- Closes the lower end of a hollow upright and gives its levelling feet a firm face to lock against.
- Upright: 120 x 40 mm outside with 2 mm corner radii, thin-walled. Four M8 threads lie on its long centre line, at ±15 and ±45 mm from the middle.
- Feet: M8 studs screw into the outer two threads. A 13 mm lock nut, 4 mm high, tightens upward on each.
- Height: the upright ends 20 mm above the floor. The foot's body takes 12 mm and the nut 4 mm, so 4 mm is left.
- Load: about 70 N standing on each foot, plus the clamping of the nuts.
- Wet mopping of the floor must not mark it.
- Yearly need: 60.

A lock nut pulled up against the bare end of a hollow profile would press on thin walls. A steel plate spreads that pressure. At 3 mm it leaves 1 mm of the 4 mm free for levelling downward.

The outline repeats the upright's section, 120 x 40 mm with 2 mm corners, so nothing stands proud. All four holes are 9 mm, the clearance size for M8. The outer two pass the feet's studs, and the inner two take screws that hold the plate when a foot is removed.

It is a flat S235 blank with no threads and no bends, so one laser cut gives the whole shape. Deburring and a black powder coat follow, against the wet floor.

The model, in build123d:

```python
"""Foot plate."""

from build123d import *

CLEAR = {3: 3.4, 4: 4.5, 5: 5.5, 6: 6.6, 8: 9.0}
PROFILE_T = 40
SLOT_PITCH = 30
PROFILE_R = 2
COLUMN_W = 120
INNER, OUTER = SLOT_PITCH / 2, SLOT_PITCH * 1.5  # from the middle to the upright's M8 threads
FOOT_PLATE_T = 3
CORES = (-OUTER, -INNER, INNER, OUTER)

with BuildPart() as plate:
    with BuildSketch():
        RectangleRounded(COLUMN_W, PROFILE_T, PROFILE_R)
        with Locations(*[(x, 0) for x in CORES]):
            Circle(CLEAR[8] / 2, mode=Mode.SUBTRACT)
    extrude(amount=FOOT_PLATE_T)

result = plate.part
```
